A swinging link guides the fork frame of a pallet robot. Its fixed end hangs on a pin between a frame plate and this second support, so the pin is held on both sides. Datum: the pin's axis; x points along the link toward the forks, z up, in mm.

- Pin: 16 diameter. The link pulls or pushes with 5 kN, half of it on this piece.
- The link is 15 thick, has an end radius of 18 and swings 24.4° up and down from x.
- A welded spacer block joins this piece to the frame plate. It fills x −34 to −22 and z −25 to 25, and sets the gap at 17.
- The moving frame comes no nearer than x 100.
- Pin holes must line up through both supports after welding.
- −30 °C, frost. 120 a year.

Half of 5 kN is a small load for a steel plate, so weld access and alignment shape this piece more than strength does. It is cut by laser from 12 mm S355.

At the pin the bearing pressure is 2,500/(16 × 12) = 13 MPa, and the net section beside the hole, (50 − 16) × 12 mm, sees about 6 MPa.

The plate is 50 mm high and ends at x −34, flush with the spacer block on three sides, so the block's edges locate it for welding. Flush edges leave no corner for a fillet weld, though, and the fourth side lies in the 17 mm gap, where a torch does not reach. So the three flush edges have a 5 mm bevel at 45° on the block's side, as far as x −22, and the weld fills it. The bevel is ground after cutting, and leaves 7 mm of square edge to set flush with the block. The plate is the same above and below, so turned over it serves the robot's other side. Toward the forks it ends 22 mm beyond the pin, with both corners rounded to 20 mm.

The 16 mm hole is reamed after welding, together with the one in the frame plate. Drilled before, the two would be pulled out of line by the weld on one side.

The part in OpenSCAD (millimetres):

```openscad
// Tower ear. Stands on the spacer block, and holds the link's pin together with the frame plate.

$fn = 96;

LUG_T = 12;
EAR_H = 50;
EAR_REACH = 22;
BEVEL = 5;  // for the weld to the spacer block, which lies on the -y side
CORNER_R = 20;
PIN_D = 16;

rear = -EAR_REACH - LUG_T;
face = -LUG_T / 2;
top = EAR_H / 2;
eps = 0.01;

module outline() {
    difference() {
        hull() {
            translate([rear, -top]) square([LUG_T, EAR_H]);
            for (side = [-1, 1])
                translate([EAR_REACH - CORNER_R, side * (top - CORNER_R)]) circle(CORNER_R);
        }
        circle(d = PIN_D);
    }
}

// Cuts the corner at the origin, between +x and +y
module bevel(length) {
    linear_extrude(length)
        polygon([[-eps, -eps], [BEVEL + eps, -eps], [-eps, BEVEL + eps]]);
}

difference() {
    rotate([90, 0, 0]) linear_extrude(LUG_T, center = true) outline();

    // The three edges that lie flush with the block are bevelled, as far as the block reaches
    translate([rear, face, -top - eps]) bevel(EAR_H + 2 * eps);
    for (side = [0, 1])
        mirror([0, 0, side])
            translate([rear - eps, face, -top]) rotate([90, 0, 90]) bevel(LUG_T + eps);
}
```
